Design the pinion that turns a toy robot's chest from a small gearmotor. Heights are from the motor's face.

- Motor shaft: 3 mm diameter and 9.3 mm long. From 2 mm up it has a flat, 1 mm from the axis. A boss 4 mm across stands 0.7 mm high round its foot.
- Driven gear: acetal, 60 teeth, module 0.8, pressure angle 20 degrees, profile shift -0.3. Its axis is 28 mm away and its teeth lie from 0.9 to 4.5 mm up.
- Ratio 6 to 1.
- A wire guard passes over one side of the pinion at 6 mm. It ends 1.9 mm from the shaft's axis, so the shaft stands up beside it.
- The clutch behind the gear slips at up to 0.58 N m, which is 0.1 N m here, in both directions.
- The pinion must stay on the shaft without a separate fastener.
- Greased, indoors; 20,000 a year.

The ratio fixes ten teeth. With so few, a profile shift of +0.3 removes most of the undercut, and with the gear's -0.3 it keeps the 28 mm centre distance.

The weak place is the flat. Its half width is 1.1 mm and about 3.1 mm of it drives, so 0.1 N m gives an edge pressure near 3 x 100 / (1.2 x 3.1) = 80 MPa. Acetal would yield there. I mould the pinion in nylon with 30 % glass, which stands more.

Filled nylon dislikes a hard press. The bore is therefore only 0.03 mm under the shaft: enough to hold the pinion, while the flat carries the torque. The first 1.3 mm of the bore is round, because the shaft's flat starts higher up, and a lead-in starts the press. At 4.8 mm long the pinion covers the gear's full width and stays under the guard.

The part in build123d (millimetres):

```python
"""Waist pinion, drawn from its underside, which stands 0.8 above the motor's face. Its bore is round up to where the motor shaft's flat begins. The flat drives it, so the press is light, as filled nylon wants."""

from math import acos, copysign, cos, degrees, dist, pi, radians, sin, sqrt, tan
from build123d import *

PIN = 3.0
PINION_TEETH, SHIFT, BACKLASH = 10, 0.3, 0.15
LEG_TRAIN = [(0.8, 40, 75), (0.6, 42, 150), (0.5, 38, 165), (0.5, 30, 50)]
CUT = Mode.SUBTRACT


def spot(axis, p, t):
    return {"x": Vector(t, p[0], p[1]), "y": Vector(p[0], t, p[1]), "z": Vector(p[0], p[1], t)}[axis]


def rect(u0, u1, v0, v1):
    """Its sides count from the lower one: bottom, right, top, left."""
    return [(u0, v0), (u1, v0), (u1, v1), (u0, v1)]


def polar(centre, radius, angle):
    return centre[0] + radius * cos(radians(angle)), centre[1] + radius * sin(radians(angle))


def inset(outline, by):
    """The outline with its sides moved in: one amount for all, or one for each side."""
    n = len(outline)
    by = list(by) if isinstance(by, (list, tuple)) else [by] * n
    sides = list(zip(outline, outline[1:] + outline[:1]))
    hand = copysign(1, sum(p[0] * q[1] - q[0] * p[1] for p, q in sides))
    lines = []
    for (p, q), d in zip(sides, by):
        a, b = hand * (p[1] - q[1]) / dist(p, q), hand * (q[0] - p[0]) / dist(p, q)
        lines.append((a, b, a * p[0] + b * p[1] + d))
    return [((c * e - f * b) / (a * e - d * b), (a * f - d * c) / (a * e - d * b)) for (a, b, c), (d, e, f) in zip(lines[-1:] + lines, lines)]


def flat_loft(rings):
    """A ruled loft through polygons, with plane faces."""
    panes = [rings[0], rings[-1]]
    for low, high in zip(rings, rings[1:]):
        for k in range(len(low)):
            a, b, c, d = low[k - 1], low[k], high[k], high[k - 1]
            panes += [[a, b, c, d]] if abs((b - a).cross(c - a).normalized().dot(d - a)) < 1e-7 else [[a, b, c], [a, c, d]]
    solid = Solid(Shell([Face(Wire.make_polygon(pane)) for pane in panes]))
    return solid if solid.volume > 0 else Solid(solid.wrapped.Reversed())


def form(axis, outline, *levels):
    """A loft of one outline through levels (place on the axis, inset)."""
    return flat_loft([[spot(axis, p, t) for p in inset(outline, by)] for t, by in levels])


def slab(axis, outline, a, b):
    return form(axis, outline, (a, 0), (b, 0))


def turned(axis, centre, *steps):
    """A solid of revolution through steps (diameter, place on the axis)."""
    line = [(0, steps[0][1]), *steps, (0, steps[-1][1])]
    line = [p for p, q in zip(line, line[1:] + [None]) if p != q]
    section = Face(Wire.make_polygon([spot(axis, (centre[0] + d / 2, centre[1]), t) for d, t in line]))
    return Solid.revolve(section, 360, Axis(spot(axis, centre, 0), spot(axis, (0, 0), 1)))


def rod(axis, centre, d, a, b):
    return turned(axis, centre, (d, a), (d, b))


def flatted(axis, d, flat, a, b):
    """A shaft or bore with a flat on its first axis."""
    return rod(axis, (0, 0), d, a, b).cut(slab(axis, rect(flat, d, -d, d), min(a, b) - 1, max(a, b) + 1)).solid()


def tip_radius(module, teeth, shift):
    """Shifted pinions are topped a little, to keep a land."""
    return module * (teeth / 2 + 1 + shift - 0.1 * (shift > 0))


def gear_sketch(module, teeth, shift, t, axis="x", first=0, count=None):
    """Involute teeth, 20 degrees, with a tooth on the first axis of the outline; count gives a sector of so many teeth, down to the centre."""
    pitch, base = module * teeth / 2, module * teeth / 2 * cos(radians(20))
    tip, root = tip_radius(module, teeth, shift), pitch - module * (1.25 - shift)
    involute = lambda r: sqrt(max(r * r / base / base - 1, 0)) - acos(min(base / r, 1))
    half = lambda r: degrees((pi / 2 + 2 * shift * tan(radians(20)) - BACKLASH) / teeth + involute(pitch) - involute(r))
    flank, edges = [root, (root + tip) / 2, tip], []
    for k in range(count or teeth):
        at = lambda r, side, k=k: spot(axis, polar((0, 0), r, first + 360 * k / teeth + side * half(r)), t)
        edges += [Edge.make_three_point_arc(*(at(r, -1) for r in flank)), Edge.make_line(at(tip, -1), at(tip, 1)), Edge.make_three_point_arc(*(at(r, 1) for r in flank[::-1]))]
        edges.append(Edge.make_line(at(root, 1), at(root, -1, k + 1) if k + 1 != count else spot(axis, (0, 0), t)))
    if count:
        edges.append(Edge.make_line(spot(axis, (0, 0), t), edges[0].start_point()))
    return Face(Wire(edges))


UP = (0, 0, 1)
WAIST_MODULE = LEG_TRAIN[0][0]
WAIST_PINION_L = 4.8

d = PIN - 0.03
with BuildPart() as part:
    extrude(gear_sketch(WAIST_MODULE, PINION_TEETH, SHIFT, 0, "z"), WAIST_PINION_L, dir=UP)
    add([flatted("z", d, 1, -1, WAIST_PINION_L + 1), turned("z", (0, 0), (PIN + 0.6, 0), (d, 0.3), (d, 1.3), (PIN - 1, 1.7))], mode=CUT)

result = part.part
```
